- A small slip ring sits in the turning trunnion of a camera's tilt axis. This part keeps the ring's inner rotor from turning with it.
- Datum: the tilt axis, and the outer face of a fixed stop plate.
- The stop plate has two M3 threads, 6 mm to each side and 32 mm below the axis.
- The rotor is 8 mm across and ends 2 mm outboard of the datum face. Its leads go on outward.
- The rotor is held in a rubber grommet made for a 12 mm hole in 2 mm sheet, since the ring's tiny bearings can take no side load.
- The trunnion's end, 52 mm across with a 36 mm bore that clears the grommet, and a stop pin sweeping out to a radius of 38 mm both turn 1 mm inboard of the datum face.
- All this lies inside a fixed cup of 42.5 mm inside radius.
- An encoder's lead, 3 mm thick, comes out through a notch in the stop plate, 39 mm below the axis.
- The ring's drag is under 0.1 N m. Two a year.

Two screws 12 mm apart take a twist of 0.1 N m with only 8 N each, so strength doesn't matter. What counts is staying flat, because parts turn 1 mm behind it.

A flat strip of 2 mm 5052 fits the grommet's groove directly and needs no bend. It is laser cut with all its holes.

The 12 mm hole lies on the tilt axis. From there the strip runs straight down to two 3.4 mm holes over the stop plate's threads. Two screws keep it from swivelling. It is 22 mm wide, which leaves 5 mm of metal to each side of the hole, and its top is rounded to 10 mm.

The lower corners would reach a radius of 38 mm even if left sharp, so it drops into the cup with over 4 mm to spare. Its lower edge, 36.5 mm below the axis, stays 1 mm above the encoder's lead. The rubber takes up any error between hole and rotor.

The part in build123d (millimetres):

```python
"""Slip ring arm. It holds the rotor in a rubber grommet, so that the slip ring's bearings carry no side load."""

from build123d import *

RING_ARM_T, RING_ARM_SCREW, RING_ARM_HOLE = 2, (6, -32), 12
CLEAR = {3: 3.4, 4: 4.5, 5: 5.5, 6: 6.6, 8: 9, 10: 11, 12: 13.5, 16: 17.5}
DOWN = (Align.CENTER, Align.CENTER, Align.MAX)


def up(frames, z, x=0, y=0):
    return [f * Pos(x, y, z) for f in frames]


def drill(places, d, depth):
    with Locations(*places):
        Cylinder(d / 2, depth, align=DOWN, mode=Mode.SUBTRACT)


def rounded(corners):
    """A flat outline of (x, y) or (x, y, corner radius)."""
    with BuildSketch() as sketch:
        Polygon(*[c[:2] for c in corners], align=None)
        for c in corners:
            if len(c) > 2:
                fillet(sketch.vertices().sort_by_distance((*c[:2], 0))[0], c[2])
    return sketch.sketch


RING_ARM_SCREWS = [Pos(s * RING_ARM_SCREW[0], RING_ARM_SCREW[1]) for s in (-1, 1)]

x, y = RING_ARM_SCREW
with BuildPart() as part:
    with BuildSketch():
        add(rounded([(x + 5, x + 5, 10), (-x - 5, x + 5, 10), (-x - 5, y - 4.5, 4), (x + 5, y - 4.5, 4)]))
        Circle(RING_ARM_HOLE / 2, mode=Mode.SUBTRACT)
    extrude(amount=RING_ARM_T)
    drill(up(RING_ARM_SCREWS, RING_ARM_T), CLEAR[3], RING_ARM_T)

result = part.part
```
